This panel closes the upper sides and rear of a mobile robot's base and carries its rear controls; 100 a year. Heights are from the floor, other positions from the base's centre. The base is 546 mm wide and 744 long, its corners cut by 104 mm across and 74 along. The panel runs from 45 mm ahead of centre round the rear, between a skirt at 184 mm and a tray at 279.5. A plate with its top at 277 mm has M4 threads 16 mm inside the faces, at 5 ahead and 235 behind on each flank and 99 either side at the rear. Each cut corner takes a 22 mm stop button at mid-face, 222 high, with 12 mm snap-in fittings 34 mm either side. At 227 high, 12 mm fittings sit at 42 either side and 145 left on the rear, 245 behind on both flanks, and 25 behind and 10 ahead on the right; a 16 x 30 port sits 122 left. Light leads enter below, 162 behind. Trolleys knock it; an 8 mm rail with its top at 189 mm runs behind its lower edge, 4 mm inside the faces.

One folded strip can hold all the controls and come off to the rear with them, so I cut it by laser from 1.5 mm DC01 and powder-coat it. Four upright bends follow the base's plan. The flanks stay parallel, which lets the panel slide on from behind.

The wall runs from 185 to 278.5 mm, 1 mm below the tray. Its lowest 4 mm overlap the rail, which takes a knock there once the wall has given 2.5 mm. Six tabs, 40 mm wide and 24 mm deep, fold inward over the plate and take its M4 screws. Each tab has 2 mm of relief on both sides, so that its bend doesn't tear the wall's edge.

All openings are cut in the flat: 22.3 mm for the stop buttons, 12.1 mm for the snap-in fittings, the port's rectangle, and two shallow notches in the lower edge for the light leads. The openings for the fittings and the port are plugged while the panel is coated, as 0.06 mm or more of powder on each edge would leave the 12.1 mm holes smaller than the 12 mm fittings, and the rectangle smaller than the port. The cut edges are broken by 0.25 mm, because hands reach for the buttons.

CAD program (build123d, mm):

```python
"""Rear panel."""

import math
from functools import cache
from build123d import *

CLEARANCE = {3: 3.4, 4: 4.5, 5: 5.5, 6: 6.6, 8: 9, 10: 11}
BASE_W, BASE_L, CORNER = 546, 744, (104, 74)
SHEET, BEND_R = 1.5, 1.5
EDGE_BREAK = 0.25  # on cut edges that a hand meets
SEAM = 1
SLOT_Y, SLOT_Z = 45, (184, 222)  # the scanners look out between these heights, ahead of this line
STRIP_LEADS_Y, STRIP_NOTCH = -162, (10, 6)  # where the light strips' leads go in
PAD_Z = 252.5
PAD_T = 19.5
PAD_TOP = PAD_Z + PAD_T
CARRIER_T = 5
CARRIER_TOP = PAD_TOP + CARRIER_T
TAB, TAB_SCREW = 24, -16  # tabs of the upper skirts on the carrier
STOP_Z = 222
PANEL_Z, SONARS, SOCKET_X, PORT_X, PORT = 227, (-42, 42), -145, -122, (16, 30)
FLANK_SONAR_Y = -245  # an ultrasonic sensor in each flank, where the scanners' shadow is wider than a leg
BESIDE_STOP = 34  # on each rear corner, a button lies inboard of the stop button and an ultrasonic sensor outboard
FLANK_BUTTONS = (-25, 10)  # mode and brake release, on the right flank
Z = Vector(0, 0, 1)


def frame(origin, z, y=None):
    """A place whose z axis, and y axis if given, point the ways named."""
    z = Vector(z)
    return Plane(origin, z_dir=z).location if y is None else Plane(origin, x_dir=Vector(y).cross(z), z_dir=z).location


def holes(places, *steps):
    """Cuts a stepped hole along -z of each place; steps are (diameter, depth) from the mouth inward."""
    rim = [(0, 0, -steps[0][1]), *((d / 2, 0, -depth) for d, depth in steps), (0, 0, -steps[-1][1])]
    tool = Solid.revolve(Face(Wire.make_polygon(rim)), 360, Axis.Z)
    with Locations(*places):
        add(tool, mode=Mode.SUBTRACT)


def drill(places, d, depth, above=0.0):
    holes(places, (d, -above), (d, depth))


def octagon(stand_out=0.0):
    """The base's plan, so much outside the upper skirt: the right half, from the rear."""
    slant = math.atan2(CORNER[1], CORNER[0])
    w, l = BASE_W / 2 + stand_out, BASE_L / 2 + stand_out
    x = BASE_W / 2 - CORNER[0] + stand_out * math.tan(slant / 2)
    y = BASE_L / 2 - CORNER[1] + stand_out * math.tan(math.pi / 4 - slant / 2)
    return [(x, -l), (w, -y), (w, y), (x, l)]


def both_halves(points):
    return [*points, *((-x, y) for x, y in reversed(points))]


def shifted(points, by):
    """A polyline moved to its left."""
    spot = [Vector(p) for p in points]
    left = [Z.cross((b - a).normalized()) for a, b in zip(spot, spot[1:])]
    mitres = [left[0], *((a + b) / (1 + a.dot(b)) for a, b in zip(left, left[1:])), left[-1]]
    return [((p + m * by).X, (p + m * by).Y) for p, m in zip(spot, mitres)]


def folded(points, t=SHEET, radius=BEND_R, plane=Plane.XY):
    """The section of a folded sheet that lies to the left of a polyline."""
    with BuildSketch(plane) as sketch:
        with BuildLine():
            FilletPolyline(*shifted(points, t / 2), radius=radius + t / 2)
        trace(line_width=t)
    return sketch.sketch


def cut_edges(strip):
    """The square edges along which the laser cuts both faces of a folded sheet."""
    faces = strip.faces()
    square = lambda edge: abs(Vector.dot(*(face.normal_at(edge @ 0.5) for face in faces if edge in face.edges()))) < 0.5
    return strip.edges().filter_by(lambda edge: abs(edge.length - SHEET) > 0.001 and square(edge))


def hood_path(front):
    """The outer face of an upper skirt, with the base to its left."""
    rim = octagon()
    if front:
        return [(BASE_W / 2, SLOT_Y + SEAM), *both_halves(rim[2:]), (-BASE_W / 2, SLOT_Y + SEAM)]
    return [(-BASE_W / 2, SLOT_Y), *((-x, y) for x, y in rim[1::-1]), *rim[:2], (BASE_W / 2, SLOT_Y)]


HOOD_TABS = {True: {0: (40, 190), 2: (70, 268), 4: (62, 212)}, False: {0: (40, 280), 2: (70, 268), 4: (63, 303)}}  # on which face, and how far along it
HOOD_TAB_W, RELIEF = 40, 2
HOOD_BOTTOM = {True: SLOT_Z[1], False: SLOT_Z[0] + SEAM}
HOOD_TOP = CARRIER_TOP + SHEET


def on_hood(front, face, along, z):
    """A place on an upper skirt's outer face, looking out."""
    a, b = (Vector(p) for p in hood_path(front)[face:face + 2])
    way = (b - a).normalized()
    return frame(a + way * along + Z * z, way.cross(Z), Z)


def hood_screws(front):
    return [Pos((on_hood(front, face, along, HOOD_TOP) * Pos(0, 0, TAB_SCREW)).position) for face, tabs in HOOD_TABS[front].items() for along in tabs]


CHAMFER_L, END_L = math.hypot(*CORNER), BASE_W - 2 * CORNER[0]
STOP_HOLES = [(1, CHAMFER_L / 2, STOP_Z, 22.3), (3, CHAMFER_L / 2, STOP_Z, 22.3)]
BUTTON_HOLES = [(1, CHAMFER_L / 2 + BESIDE_STOP, STOP_Z, 12.1), (3, CHAMFER_L / 2 - BESIDE_STOP, STOP_Z, 12.1), *((4, BASE_L / 2 - CORNER[1] + y, PANEL_Z, 12.1) for y in FLANK_BUTTONS)]
REAR_SONARS = [(2, END_L / 2 + x, PANEL_Z, 12.1) for x in SONARS]
CORNER_SONARS = [(1, CHAMFER_L / 2 - BESIDE_STOP, STOP_Z, 12.1), (3, CHAMFER_L / 2 + BESIDE_STOP, STOP_Z, 12.1)]
FLANK_SONARS = [(0, SLOT_Y - FLANK_SONAR_Y, PANEL_Z, 12.1), (4, BASE_L / 2 - CORNER[1] + FLANK_SONAR_Y, PANEL_Z, 12.1)]
SONAR_HOLES = [*REAR_SONARS, *CORNER_SONARS, *FLANK_SONARS]
SOCKET_HOLE, PORT_HOLE = (2, END_L / 2 + SOCKET_X, PANEL_Z, 12.1), (2, END_L / 2 + PORT_X, PANEL_Z, PORT)
LEAD_NOTCHES = [(face, along, HOOD_BOTTOM[False], STRIP_NOTCH) for face, along in ((0, SLOT_Y - STRIP_LEADS_Y), (4, BASE_L / 2 - CORNER[1] + STRIP_LEADS_Y))]
PANEL_HOLES = [*STOP_HOLES, *BUTTON_HOLES, *SONAR_HOLES, SOCKET_HOLE, PORT_HOLE, *LEAD_NOTCHES]


@cache
def make_hood(front):
    """An upper skirt: folded round the base's corners, with tabs that lie on the deck carrier."""
    edge = HOOD_TOP - SHEET - BEND_R
    with BuildPart() as hood:
        extrude(folded(hood_path(front), plane=Plane.XY.offset(HOOD_BOTTOM[front])), HOOD_TOP - HOOD_BOTTOM[front], dir=Z)
        for face, tabs in HOOD_TABS[front].items():
            for along in tabs:
                with Locations(on_hood(front, face, along, edge - 2)):
                    Box(HOOD_TAB_W + 2 * RELIEF, TAB, 4 * SHEET, align=(Align.CENTER, Align.MIN, Align.CENTER), mode=Mode.SUBTRACT)
                root = Plane(on_hood(front, face, along, 0) * Rot(0, -90, 0))
                extrude(folded([(0, edge - 3), (0, HOOD_TOP), (-TAB, HOOD_TOP)], plane=root), HOOD_TAB_W / 2, both=True)
        for *spot, size in () if front else PANEL_HOLES:
            with Locations(on_hood(front, *spot)):
                if isinstance(size, tuple):
                    Box(*size, 4 * SHEET, mode=Mode.SUBTRACT)
                else:
                    Cylinder(size / 2, 4 * SHEET, mode=Mode.SUBTRACT)
        chamfer(cut_edges(hood.part), EDGE_BREAK)
        drill(hood_screws(front), CLEARANCE[4], SHEET)
    return hood.part


result = make_hood(False)
```
